A thin shaft runs in four small ball bearings inside a longer tube. Three equal distance pieces keep the bearings apart; with 600 machines a year, that makes 1,800.

- Tube: bore 18.02 mm. It turns at up to 4,050 rpm and takes the distance pieces round with it.
- Bearings: 12 × 18 × 4 mm. The inner ring is about 14 mm outside and turns at its own speed.
- Shaft: 12 mm, up to 5,300 rpm; nothing may touch it.
- The whole stack of four bearings and three distance pieces is 910 mm long, held between two snap rings.
- Everything slides in by hand from one end.
- No load beyond the stack's own weight. The room is dry.

The length follows from the stack: (910 − 4 × 4) / 3 = 298 mm. What is left to choose is the section.

The piece may press only on the bearings' outer rings. A 16 mm bore clears the 14 mm inner ring by 1 mm all round and the shaft by 2 mm. Outside, 17.94 mm leaves 0.04 mm a side in the tube: it slides in by hand, yet stays centred, so it adds little imbalance.

That makes a tube with a wall just under 1 mm. With no load to carry, drawn S235 tube will do. It is sawn, then ground outside for the sliding fit. Both ends are ground as well, because they set the bearings' places and must be square, or they would tilt the narrow outer rings. A film of oil keeps it from rusting.

The part in build123d (millimetres):

```python
"""Steady spacer."""

from build123d import *

BEARINGS = {"6002": (15, 32, 9), "6005": (25, 47, 12), "6305": (25, 62, 17), "6701": (12, 18, 4), "6805": (25, 37, 7),
            "6811": (55, 72, 9), "6814": (70, 90, 10), "6901": (12, 24, 6), "6904": (20, 37, 9), "6909": (45, 68, 12)}


def outline(points):
    """A polygon; a point's third number rounds that corner."""
    with BuildSketch() as sketch:
        with BuildLine():
            Polyline(*(p[:2] for p in points), close=True)
        make_face()
        for u, v, r in (p for p in points if len(p) == 3):
            fillet(sketch.vertices().sort_by_distance((u, v, 0))[0], r)
    return sketch.sketch


def spun(profile, face=Plane.XY):
    """The profile (radius, height) revolved about the face's normal."""
    with BuildPart() as part:
        revolve(Plane.XZ.rotated((0, 0, 37)) * outline(profile), Axis.Z)
    return face.location * part.part.solid()


def sleeve(bore, d, low, high):
    return [(bore / 2, low), (d / 2, low), (d / 2, high), (bore / 2, high)]


def make_ring(bore, d, low, high):
    with BuildPart() as ring:
        add(spun(sleeve(bore, d, low, high)))
    return ring.part


STEADY_WIDE = BEARINGS["6701"][2]
STEADY_PITCH = 302
STEADY_SPACER = (16, 17.94, 0, STEADY_PITCH - STEADY_WIDE)  # bore, diameter, ends

result = make_ring(*STEADY_SPACER)
```
